Please design the wheel that parts the tube in a hand tube cutter. It rolls round copper or aluminium tube and is pressed a little deeper after each turn.

- Axle: hardened, 4.96 mm in diameter.
- It runs between two flat pads, 5.1 mm apart and 10 mm across, centred on the axle.
- The fork round it is cast, and its slot narrows toward the tube. Level with the axle it is 7.3 mm wide inside, and the slot's closed side is 9.35 mm from the axle.
- Toward the tube, the fork's front is 6.5 mm from the axle. The wheel must go through a 1.5 mm wall before the fork touches.

The radial load is 400 N. The fitter replaces the wheel when it is blunt, so a size that merchants stock is preferred. 50,000 a year, and spares.

The fork brackets the radius: at least 8 mm to get through a 1.5 mm wall, and under 9.35 mm to turn in the slot. An 18 mm wheel with a 5 mm bore fits between, and is a common spare size. It stands 2.5 mm out of the fork and clears the slot by 0.35 mm.

The edge is a symmetrical 36 degree bevel, so it pushes metal equally to both sides. The bevel runs down to a 9 mm hub, where the blade is 2.9 mm thick.

The hub is 5 mm long. That leaves 0.1 mm between the pads, which helps the wheel to meet its own groove again after each turn.

I turn it from 100Cr6, harden it through, and grind bevel and bore afterwards. A small land stays on the edge until then, because a sharp edge would suffer in the quench.

The part in FreeCAD (millimetres):

```python
"""Cutting wheel."""

from math import radians, tan
import FreeCAD as App
import Part
from FreeCAD import Vector

WHEEL_D, WHEEL_BORE, WHEEL_BEVEL, HUB_D, HUB_L = 18, 5, 36, 9, 5  # as spare wheels of 18 x 5
BEVEL_ROOT = (WHEEL_D - HUB_D) / 2 * tan(radians(WHEEL_BEVEL / 2))

profile = Part.makePolygon([
    Vector(WHEEL_BORE / 2, 0, -HUB_L / 2),
    Vector(HUB_D / 2, 0, -HUB_L / 2),
    Vector(HUB_D / 2, 0, -BEVEL_ROOT),
    Vector(WHEEL_D / 2, 0, 0),
    Vector(HUB_D / 2, 0, BEVEL_ROOT),
    Vector(HUB_D / 2, 0, HUB_L / 2),
    Vector(WHEEL_BORE / 2, 0, HUB_L / 2),
    Vector(WHEEL_BORE / 2, 0, -HUB_L / 2),
])
result = Part.Face(profile).revolve(Vector(0, 0, 0), Vector(0, 0, 1), 360)
Part.show(result)
```
